The front case of a geared servo motor holds the output bearing and carries the 0.9 kg unit on its machine; 5,000 are needed a year. Measured rearward from the mounting face, it meets a 35 mm H7 bore at least 3.5 mm deep and four M4 screws on a 50 mm circle, put in from behind; a 30 × 5 mm seal from −2.5; a 32 × 10 mm bearing from 4, with a 0.2 mm shim and a 1.2 mm circlip behind; a 35 mm steel ring gear from 20.5, whose 2 mm key has 4 mm of straight flank and stands out 0.8 mm at the top, the last 0.2 mm chamfered; and at 28 a 42 mm square case part, whose four M2.5 screws enter 7.7 mm on a 20.5 mm radius, the first 32° from horizontal. The bearing brings 755 N across and 300 N rearward, the ring gear 3.8 N m.

Nearly every surface inside is a coaxial seat, so I turn the housing from 42 mm square 6061-T6 bar. A rib of 27 mm bore stops the bearing in front. The rearward 300 N goes into the circlip's groove, 33.7 mm across.

Behind a 4.5 mm flange the outside is turned to 47.5 mm and cut by four 8.2 mm flutes. They take 7 mm M4 heads and are open sideways, because the square part behind blocks a straight way in. About 1.5 mm of metal remains between each flute and the neighbouring M2.5 thread.

The key slot's round end begins only at the key's top, so all 0.6 mm of flank below the key's chamfer bears. The key alone would see 3,800 / 17.5 = 217 N, or 217 / (0.6 × 4) = 90 MPa, well within the alloy's strength. The outside is anodised and the seats are masked.

CAD program (FreeCAD, mm):

```python
"""Output housing."""

import math
import FreeCAD as App
import Part
from FreeCAD import Vector

LEAD_IN = 0.3  # chamfer on bores, spigots and shaft ends
SLIP = 0.02  # a spigot is this much under its bore
PITCH = {2: 0.4, 2.5: 0.45, 3: 0.5, 4: 0.7, 6: 1}
BEARINGS = {"6201": (12, 32, 10), "6804": (20, 32, 7), "6902": (15, 28, 7), "698": (8, 19, 6), "696": (6, 15, 5)}  # bore, outside, width
BORE_CLIP_T, BORE_CLIP_SLOT, BORE_GROOVES = 1.2, 1.3, {28: 29.4, 32: 33.7}  # DIN 472
THIN_SHIM_T = 0.2
GEAR_SQUARE, GEAR_CORNER_D = 42, 56.5
BAND_Y = 28
PILOT_D, PILOT_H = 35, 3  # output pilot, 35 h7
FLANGE_T, FLANGE_PCD, FLANGE_HOLE = 4.5, 50, 4.5
WAIST_D, FLUTE_D = 47.5, 8.2
TIE = 2.5
_, OUT_BEARING_D, OUT_BEARING_W = BEARINGS["6201"]
OUT_SEAL_D, OUT_SEAL_W, OUT_SEAL_Y = 30, 5, -2.5
OUT_RIB_D, OUT_BEARING_Y = 27, 4  # the rib that the outer ring stops on
OUT_SHOULDER_Y = OUT_BEARING_Y + OUT_BEARING_W
OUT_CLIP_Y = OUT_SHOULDER_Y + THIN_SHIM_T
RING_D = 35
RING_Y = 20.5
RING_KEY_B = 2
RING_KEY_DEPTH = 1.2
HOUSING_SCREW_R, HOUSING_SCREW_ANGLE = 20.5, 32
UP = Vector(0, 0, 1)
DOWN = Vector(0, 0, -1)


def polar(radius, angle):
    return radius * math.cos(math.radians(angle)), radius * math.sin(math.radians(angle))


def circle_of(radius, count, first):
    return [polar(radius, first + 360 * k / count) for k in range(count)]


FLANGE_HOLES = circle_of(FLANGE_PCD / 2, 4, 45)
HOUSING_SCREWS = circle_of(HOUSING_SCREW_R, 4, HOUSING_SCREW_ANGLE)
TAPPED = {2: (4.6, 5.2), 2.5: (9.5, 11.5), 3: (7.5, 9.5)}  # blind holes: depth of thread and of the drilling


def chamfered(profile):
    """A turned outline of (diameter, z) or (diameter, z, chamfer) corners, with the chamfers drawn out."""
    points = []
    for k, (d, z, *size) in enumerate(profile):
        if not size:
            points.append((d, z))
            continue
        for other in (profile[k - 1], profile[(k + 1) % len(profile)]):
            share = size[0] / math.hypot((other[0] - d) / 2, other[1] - z)
            points.append((d + (other[0] - d) * share, z + (other[1] - z) * share))
    return points


def half_section(profile):
    points = [Vector(d / 2, 0, z) for d, z in chamfered(profile)]
    return Part.Face(Part.makePolygon(points + points[:1]))


HOUSING_FRONT = [(GEAR_CORNER_D, 0, LEAD_IN), (PILOT_D - SLIP, 0), (PILOT_D - SLIP, -PILOT_H, 0.5)]
HOUSING_REAR = [(WAIST_D, BAND_Y), (WAIST_D, FLANGE_T), (GEAR_CORNER_D, FLANGE_T, LEAD_IN)]
HOUSING_SEAL_BORE = [(OUT_SEAL_D, -PILOT_H, LEAD_IN), (OUT_SEAL_D, OUT_SEAL_Y + OUT_SEAL_W), (OUT_RIB_D, OUT_SEAL_Y + OUT_SEAL_W)]
HOUSING_BORE = [(OUT_RIB_D, OUT_BEARING_Y), (OUT_BEARING_D, OUT_BEARING_Y), (OUT_BEARING_D, RING_Y, LEAD_IN), (RING_D, RING_Y), (RING_D, BAND_Y, LEAD_IN)]
HOUSING_GROOVE_Y = OUT_CLIP_Y + BORE_CLIP_T - BORE_CLIP_SLOT  # the clip bears on its rear wall
KEY_SLOT_B, KEY_SLOT_R = RING_KEY_B + SLIP, RING_D / 2 + RING_KEY_B - RING_KEY_DEPTH  # its round end begins at the key's top

section = half_section(HOUSING_REAR + HOUSING_FRONT + HOUSING_SEAL_BORE + HOUSING_BORE)
housing = section.revolve(Vector(0, 0, 0), UP, 360)
housing = housing.common(Part.makeBox(GEAR_SQUARE, GEAR_SQUARE, 4 * BAND_Y, Vector(-GEAR_SQUARE / 2, -GEAR_SQUARE / 2, -2 * BAND_Y)))
housing = housing.cut(Part.makeCylinder(BORE_GROOVES[OUT_BEARING_D] / 2, BORE_CLIP_SLOT, Vector(0, 0, HOUSING_GROOVE_Y)))
for x, y in FLANGE_HOLES:  # flutes for the mounting screws
    housing = housing.cut(Part.makeCylinder(FLUTE_D / 2, BAND_Y, Vector(x, y, FLANGE_T)))
for x, y in FLANGE_HOLES:
    housing = housing.cut(Part.makeCylinder(FLANGE_HOLE / 2, BAND_Y, Vector(x, y, 0)))
    housing = housing.cut(Part.makeCone(FLANGE_HOLE / 2 + LEAD_IN, FLANGE_HOLE / 2, LEAD_IN, Vector(x, y, 0)))
for x, y in HOUSING_SCREWS:
    housing = housing.cut(Part.makeCylinder(TIE / 2, TAPPED[TIE][0], Vector(x, y, BAND_Y), DOWN))
    housing = housing.cut(Part.makeCylinder((TIE - PITCH[TIE]) / 2, TAPPED[TIE][1], Vector(x, y, BAND_Y), DOWN))

# slot for the ring gear's key
inner_right = Vector(KEY_SLOT_B / 2, OUT_BEARING_D / 2 + 1, RING_Y)
inner_left = Vector(-KEY_SLOT_B / 2, OUT_BEARING_D / 2 + 1, RING_Y)
outer_right = Vector(KEY_SLOT_B / 2, KEY_SLOT_R, RING_Y)
outer_left = Vector(-KEY_SLOT_B / 2, KEY_SLOT_R, RING_Y)
slot = Part.Wire([
    Part.LineSegment(inner_left, inner_right).toShape(),
    Part.LineSegment(inner_right, outer_right).toShape(),
    Part.Arc(outer_right, Vector(0, KEY_SLOT_R + KEY_SLOT_B / 2, RING_Y), outer_left).toShape(),
    Part.LineSegment(outer_left, inner_left).toShape(),
])
housing = housing.cut(Part.Face(slot).extrude(Vector(0, 0, BAND_Y)))

result = housing.removeSplitter()
Part.show(result)
```
